A four-point ball bearing is filled through a radial hole in its fixed inner ring, and this piece closes the hole afterwards. The hole is Ø10 and runs from the ring's bore, at radius 30 mm from the bearing's axis, to its outer face at radius 57. The 8 mm balls run past on a circle of radius 58, level with the hole's centre. A Ø4 pin, parallel to the bearing's axis, crosses the hole at radius 40 and holds the piece in place and upright. The balls roll over the hole for the bearing's whole life, in grease, and must not catch on an edge or load the piece. We need 600 a year.

The plug only has to fill the gap and stay out of the balls' way. It carries no rolling load, so plain C45 without hardening is enough. It is turned to 9.97 mm, a slip fit in the hole, and parted off, with a 0.5 mm chamfer on the end in the ring's bore.

Its outer end stops at radius 56.7, which is 0.3 mm below the ring's face. A straight groove of 8 mm is milled across that end, also set 0.3 mm deeper than the balls run. The balls follow a curve, and their side toward the groove runs at radius 58 - 4 = 54: at the plug's edges, 5 mm from its middle, they run 5² / (2 x 54) = 0.23 mm deeper in the groove. The relief covers that and leaves 0.07 mm.

The pin's hole is reamed at right angles to the groove, so the pin also keeps the groove in line with the raceway. It leaves 3 mm of steel on each side.

CAD program (build123d, mm):

```python
"""Filling plug."""

import math
from build123d import *

SLIP = 0.03
LEAD = 0.5  # chamfer on the end in the ring's bore
RACE_R = 58
BALL_D = 8
INNER_D = 114
INNER_BORE = 60
FILL_D = 10
FILL_PIN_R = 40
FILL_PIN_D = 4
FILL_RELIEF = 0.3
FILLING_PLUG = [(0, INNER_BORE / 2), ((FILL_D - SLIP) / 2, INNER_BORE / 2, LEAD), ((FILL_D - SLIP) / 2, INNER_D / 2 - FILL_RELIEF), (0, INNER_D / 2 - FILL_RELIEF)]


def corners(points):
    """An outline with its chamfers and radii worked out: each point with the middle of the arc that leads to it, or None."""
    out = []
    for before, point, after in zip(points[-1:] + points, points, points[1:] + points[:1]):
        if len(point) != 3:
            out.append((tuple(point[:2]), tuple(point[2:]) or None))
            continue
        here = Vector(point[:2])
        a, b = ((Vector(p[:2]) - here).normalized() for p in (before, after))
        half = math.radians(a.get_angle(b)) / 2
        back = point[2] if point[2] > 0 else -point[2] / math.tan(half)
        middle = here + (a + b).normalized() * -point[2] * (1 / math.sin(half) - 1)
        out += [(tuple(here + a * back)[:2], None), (tuple(here + b * back)[:2], tuple(middle)[:2] if point[2] < 0 else None)]
    return out


def outline(points, plane=Plane.XY):
    path = corners(points)
    with BuildSketch(plane) as sketch:
        with BuildLine():
            for (start, _), (end, middle) in zip(path[-1:] + path, path):
                if middle:
                    ThreePointArc(start, middle, end)
                elif math.dist(start, end) > 1e-6:
                    Line(start, end)
        make_face()
    return sketch.sketch


def turn(profile):
    revolve(outline(profile, Plane.XZ), Axis.Z)


def holes(plane, points, d, depth):
    """Round holes from a plane, against its normal."""
    with Locations(*(plane.location * Pos(*p) for p in points)):
        Cylinder(d / 2, depth, align=(Align.CENTER, Align.CENTER, Align.MAX), mode=Mode.SUBTRACT)


with BuildPart() as piece:
    turn(FILLING_PLUG)
    holes(Plane.XZ.offset(FILL_D), [(0, RACE_R - FILL_RELIEF)], BALL_D, 2 * FILL_D)
    holes(Plane.YZ.offset(FILL_D), [(0, FILL_PIN_R)], FILL_PIN_D, 2 * FILL_D)

result = piece.part
```
